Outer skin for the right half of a drone dock's roof, which swings open. Datum: dock's middle at ground; x right, y back, z up, millimetres.

1. Covers a liner that reaches x 302.5, y ±288, z 611. A flange along the liner's edge comes within 0.4 of the shell's inside at front, rear and roof.
2. Fixed to a steel frame, outer face at x 305.5, by ST4.2 screws through 6.2 holes at (y, z): ±176, 109; ±228, 196; ±30, 250; ±140, 315; ±30, 385; ±52, 424. The frame has a locating hole, 8.2, at 0, 366, and an upright slot, 8.2 x 11, at 0, 110.
3. The left half's edge is at x −32 above z 467, and slants from there to x −1.5 at z 412; leave 2, measured along x. Below that, front and rear, a fixed nose fills the notch between the halves; its side runs from x 2 at z 404 to x 34 at z 342.
4. Between z 96 and 277, a door needs everything inboard of x 243. Above that its corner slants from x 241 at z 279 to x 194 at z 326, its top, and must stay clear too.
5. Openings: service cap 58 x 48 at y 0, z 320, over the screws of the actuator's clevis; a lamp in each upright corner, z 453, 17 x 54 seen along x and 24 wide across the corner; 10 mm holes in the roof at (x, y) 237, 40 and 199, 170, for the leads of a wind and a rain gauge, whose plinths are glued over them.
6. Rain, sun, surface to 60 °C. 4,000 a year.

Sun and rain point to ASA. The shell needs twelve bosses and two locating pegs on its inside, so it is injection moulded, 3.5 mm thick, with the side wall facing the opening of the mould.

Plastic on steel grows. From the upper peg to the farthest screw is 312 mm; at 40 K above assembly that is 312 × 40 × 0.00008 = 1.0 mm. The 6.2 mm holes give a 4.2 mm screw just that 1.0 mm, so the screws only clamp. The 8 mm pegs locate: one in the hole, one in the slot. They are hollow and have a lead-in.

The roof falls 0.7° outward from the seam to x 28 and 5.5° from there, and is slightly crowned, so water runs off. Front and rear walls have 0.9° of draft. The upright corners are chamfered to carry the lamps. Their windows narrow outward, but only by 0.17 mm through the wall; a lens with 0.18 mm of play could slip out, so it is glued in. The service opening has a 1.5 mm recess, which lets its cap lie flush. The two roof holes are drilled.

The part in CadQuery (millimetres):

```python
"""Right shell."""

import math
import cadquery as cq


def tan(degrees):
    return math.tan(math.radians(degrees))


PILOT = {2.2: 1.7, 2.9: 2.3, 4.2: 3.3}  # for thread-forming screws
COVER_X, COVER_Y, COVER_WALL, COVER_DRAFT = 320, 305, 3.5, 0.9
SEAM_X = 31
SEAM_KNEE = 467
RIDGE_Z, ROOF_FALL, ROOF_R = 633, 5.5, 5000
COVER_BAND = [((287, 301, 0), (1, 1, 0)), ((287, 301, 537), (0.64, 0.475, 0.605)), ((COVER_X, 0, 574), (0.82, 0, 0.57))]  # planes: a point and the outward normal
COVER_FACES = [((SEAM_X, COVER_Y, 0), (tan(COVER_DRAFT), 1, 0)), ((SEAM_X, COVER_Y, 613), (0.125, 1, 1))]
COVER_RIDGE = [((SEAM_X, COVER_Y, 613.7), (0.025, 1, 1))]
COVER_LOWER_EDGE = [(330, 82), (288, 82), (243, 96, 10), (243, 283, 14), (186, 341, 14), (39, 343, 10)]
SEAM_GAP = 2
RIGHT_SEAM = [(SEAM_GAP / 2 - SEAM_X, SEAM_KNEE), (SEAM_GAP / 2 - SEAM_X, 650)]
LIGHT_Y, LIGHT_Z, LIGHT_SIZE = 284.5, 453, (17, 54, 4)
LIGHT_X = sum(COVER_BAND[0][0]) - LIGHT_Y
LINER_X = 299.5
LINER_WALL = 3
DATUMS = [(0, 366), (0, 110)]
DATUM_D = 8
FRAME_X, FRAME_THICK = LINER_X + LINER_WALL, 3  # steel frame between shell and liner
FRAME_SCREWS = [(s * y, z) for y, z in ((176, 109), (228, 196), (30, 250), (140, 315), (30, 385), (52, 424)) for s in (-1, 1)]
WIND_AT = (237, 40)
RAIN_AT = (199, 170)
CLEVIS_HIGH = 20
RELEASE, RELEASE_SINK = (58, 48), 1.5  # under a cap in the shell: undo the clevis, and a dead cover opens by hand
EYE = (FRAME_X - CLEVIS_HIGH, 320)


def side(x, y=0, z=0):
    """Workplane with y and z as its axes; it looks toward +x."""
    return cq.Workplane("YZ", origin=(x, y, z))


def outline(points):
    """A block with this outline in x and z. A point's third number rounds that corner."""
    block = cq.Workplane("XZ", origin=(0, 400, 0)).polyline([p[:2] for p in points]).close().extrude(800)
    for p in points:
        if len(p) > 2:
            block = block.edges(cq.selectors.NearestToPointSelector((p[0], 0, p[1]))).fillet(p[2])
    return block


def plate(long, wide, r):
    return cq.Sketch().rect(long, wide).vertices().fillet(r)


def trim(body, planes, wall=0):
    """Cuts away what lies outside each plane and its mirror image, wall further in."""
    for point, normal in sorted({((p[0], s * p[1], p[2]), (n[0], s * n[1], n[2])) for p, n in planes for s in (1, -1)}):
        way = cq.Vector(*normal).normalized()
        plane = cq.Plane(cq.Vector(*point) - way * wall, normal=way)
        body = body.cut(cq.Workplane(plane).rect(3000, 3000).extrude(1500))
    return body


def creases(body, least=10):
    """The edges where two faces meet at more than this angle."""
    faces = body.faces().vals()
    found = []
    for edge in body.edges().vals():
        middle = edge.positionAt(0.5)
        pair = [f.normalAt(middle) for f in faces if any(edge.isSame(e) for e in f.Edges())]
        if len(pair) == 2 and math.degrees(pair[0].getAngle(pair[1])) > least:
            found.append(edge)
    return found


def roof(body, fall, x, wall):
    """Keeps what lies under a crowned roof that falls outward from x."""
    ridge = cq.Plane((x, 0, RIDGE_Z + (SEAM_X - x) * tan(ROOF_FALL)), (0, 1, 0), (1, 0, -tan(fall)))
    crown = cq.Workplane(ridge).workplane(offset=-600).center(0, -ROOF_R).circle(ROOF_R - wall).extrude(1200)
    return body.intersect(crown)


def cover_form(wall):
    """A shut cover's outside, or with a wall the room in it, before it is cut to its edge."""
    form = cq.Workplane(origin=(-60, 0, 60)).box(COVER_X + 60 - wall, 700, 620, centered=(False, True, False))
    form = trim(form, COVER_BAND, wall)
    corners = [f for f in form.faces().vals() if min(map(abs, f.normalAt().toTuple())) > 0.3]
    edges = [e for f in corners for e in f.Edges() if e.Center().x < COVER_X - wall - 1 and e.Center().z < 679 and abs(e.Center().y) < 349]
    form = form.newObject(edges).fillet(50 - wall)
    form = trim(form, COVER_FACES, wall)
    form = roof(form, ROOF_FALL, SEAM_X, wall)
    edges = [e for e in creases(form) if e.Center().x > -59 and e.Center().z > 61]
    form = form.newObject(edges).fillet(5 - wall)
    form = trim(form, COVER_RIDGE, wall)
    return roof(form, 0.7, SEAM_X - 3, wall)


def light_room(y):
    """Fills a status light's window, which narrows outward."""
    wide, high, r = LIGHT_SIZE
    return side(LIGHT_X - 20, y, LIGHT_Z).placeSketch(plate(wide + 0.8, high + 0.8, r)).extrude(40, taper=1)


inside = COVER_X - COVER_WALL
cover = cover_form(0).cut(cover_form(COVER_WALL))
cover = cover.intersect(outline(COVER_LOWER_EDGE + RIGHT_SEAM + [(330, 650)]))

# screw bosses, 8.4 across at the tip, each with its hole
tips = side(FRAME_X + FRAME_THICK).pushPoints(FRAME_SCREWS)
cover = cover.union(tips.circle(8.4 / 2).extrude(inside - FRAME_X - FRAME_THICK, taper=-1))
cover = cover.cut(tips.circle(PILOT[4.2] / 2).extrude(12.6))

r, shoulder, root = DATUM_D / 2, FRAME_X + FRAME_THICK - LINER_X, inside - LINER_X  # a datum peg is hollow, and has a lead-in
for y, z in DATUMS:
    peg = (
        cq.Workplane("XY", origin=(LINER_X, y, z))
        .polyline([(root, 0), (root, r + 1.1), (shoulder, r + 1), (shoulder, r), (0, r - 0.06), (-1.2, r - 0.7), (-1.2, 0)])
        .close()
        .revolve(360, (0, 0, 0), (1, 0, 0))
    )
    cover = cover.union(peg)
cover = cover.cut(side(LINER_X - 1.2).pushPoints(DATUMS).circle((DATUM_D - 2.6) / 2).extrude(root + 2, taper=0.6))

cover = cover.cut(side(inside, 0, EYE[1]).placeSketch(plate(*RELEASE, 8)).extrude(COVER_WALL))
cover = cover.cut(side(COVER_X - RELEASE_SINK, 0, EYE[1]).placeSketch(plate(RELEASE[0] + 6.4, RELEASE[1] + 6.4, 11.2)).extrude(RELEASE_SINK))
for s in (1, -1):
    cover = cover.cut(light_room(s * LIGHT_Y))

cover = cover.cut(cq.Workplane(origin=(0, 0, 590)).pushPoints([WIND_AT, RAIN_AT]).circle(10 / 2).extrude(50))  # the gauges' leads

result = cover
```
